- Holds one end of the fixed ceramic shaft in a small water-filled pump and keeps the rotor's 100 Hz hum out of the housing.
- Datum: the face toward the rotor.
- Shaft: 2.5 mm, tip chamfered 0.4 mm, reaches 3 mm past the face. The owner pushes it in blind, up a deep well.
- Seat: its mouth lies 0.8 mm behind the face. It is 6.2 mm wide there, narrows to 5.0 mm within 0.8 mm and ends blind, 3.4 mm deep. The boss round it is 7.4 mm across.
- A steel thrust washer, 6 mm across with a 2.7 mm hole, bears on the face.
- Load: a rotor of roughly 10 g, with its vibration.
- Warm fresh water for years.
- Two in each pump, 120,000 a year.

Rubber is what keeps the hum in, and EPDM lasts in warm water. Each bush is pressed from a weighed charge and parted at its face.

A round plug in a blind seat would trap water behind it. The shank is therefore a hexagon, 5.3 mm across its corners in the 5.0 mm seat. The corners grip by 0.15 mm each, while the flats let the water out and give the squeezed rubber somewhere to go. The shank is 3.2 mm long, so the bush seats on its flange and not on the seat's end. The flange, 7.1 mm across and 0.8 mm thick, sets the face's height and backs the washer.

The shaft's hole is 2.3 mm, tight on 2.5 mm, and 3 mm deep with a closed end. A funnel, 4.6 mm wide at the face, finds the tip when nobody can see it.

The model, in FreeCAD:

```python
"""Shaft bush."""

import math

import FreeCAD as App
import Part
from FreeCAD import Vector

SHAFT_D = 2.5
BUSH_D, BUSH_L, BUSH_GRIP, BUSH_FLANGE = 5, 4, 3, 0.8
SQUEEZE = 0.15  # of the shank in its seat, at each corner


def make_bush():
    """Its face is at z = 0. The six corners of its shank grip the seat; the flats vent it, and leave the rubber room."""
    r, bore = BUSH_D / 2 + SQUEEZE, SHAFT_D / 2 - 0.1
    tip = r - 0.7
    lead = Part.makeCone(
        tip, tip + BUSH_L * math.tan(math.radians(35)), BUSH_L, Vector(0, 0, -BUSH_L)
    )
    corners = [
        Vector(r * math.cos(math.radians(a)), r * math.sin(math.radians(a)), -BUSH_L)
        for a in range(0, 360, 60)
    ]
    hexagon = Part.Face(Part.makePolygon(corners + corners[:1]))
    shank = hexagon.extrude(Vector(0, 0, BUSH_L - BUSH_FLANGE)).common(lead)
    flange = Part.makeCylinder(r + 0.9, BUSH_FLANGE, Vector(0, 0, -BUSH_FLANGE))
    # A funnel finds the shaft's tip
    funnel = Part.makeCone(bore, 2.3, 0.9, Vector(0, 0, -0.9)).fuse(
        Part.makeCylinder(bore, BUSH_GRIP - 0.9, Vector(0, 0, -BUSH_GRIP))
    )
    return shank.fuse(flange).cut(funnel).removeSplitter()


result = make_bush()
Part.show(result)
```
